A linear actuator's rear mounting eye passes through the floor of its gear case, with a flange inside and an M28x1.5 male thread outside. This part draws the flange onto its seat and keeps it there. Measured from the pin axis, the case's round boss, 39 mm across, ends at 20.5 mm, and the customer's fork may reach to 14 mm. Working thrust does not pass through it: it carries only its own clamping force, the 7.4 kg unit's weight and vibration. It sits outdoors and must be tightened with a common spanner. Yearly need: 6,000.

There are 6.5 mm between fork and boss, so a standard M28 nut is far too tall. Since no thrust passes through the thread, a thin nut will do: 5.5 mm high, which gives 3.7 turns of M28x1.5 and leaves 1 mm to the fork.

It is a hexagon of 36 mm across flats. The corners are turned back to 39 mm, so that they don't overhang the boss. That still leaves 15 mm of each flat for the spanner.

I turn it from 11SMnPb30 bar, a free-cutting steel that threads cleanly and is strong enough for a clamping nut. Zinc plating protects it outdoors. With so few turns, vibration could loosen it, so it is fitted with thread-locking compound.

CAD program (build123d, mm):

```python
"""Adapter nut. z = 0 is its face toward the fork, 15 mm from the pin axis; z runs toward the case's boss."""

from build123d import *

EYE_NUT_H = 5.5
EYE_NUT_AF = 36
EYE_NUT_D = 39
REAR_THREAD = 28


def level(z):
    return Plane.XY.offset(z)


def half_section(outside, inside=()):
    """The face that revolves into a turned piece; both outlines run upward."""
    foot = [] if inside and inside[0][1] == outside[0][1] else [(0, outside[0][1])]
    head = [] if inside and inside[-1][1] == outside[-1][1] else [(0, outside[-1][1])]
    return ring_section([*foot, *outside, *head, *inside[::-1]])


def ring_section(points):
    with BuildSketch(Plane.XZ) as sketch:
        Polygon(*[(d / 2, z) for d, z in points], align=None)
    return sketch.sketch


def turned(outside, inside=()):
    with BuildPart() as piece:
        revolve(half_section(outside, inside), Axis.Z)
    return piece.part


def ring(bore, d, height):
    return turned([(d, 0), (d, height)], [(bore, 0), (bore, height)])


def hexagon(flats, start, end):
    with BuildPart() as prism:
        with BuildSketch(level(start)):
            RegularPolygon(flats / 2, 6, major_radius=False)
        extrude(amount=end - start)
    return prism.part


with BuildPart() as nut:
    add(ring(REAR_THREAD, EYE_NUT_D, EYE_NUT_H))
    add(hexagon(EYE_NUT_AF, 0, EYE_NUT_H), mode=Mode.INTERSECT)

result = nut.part
```
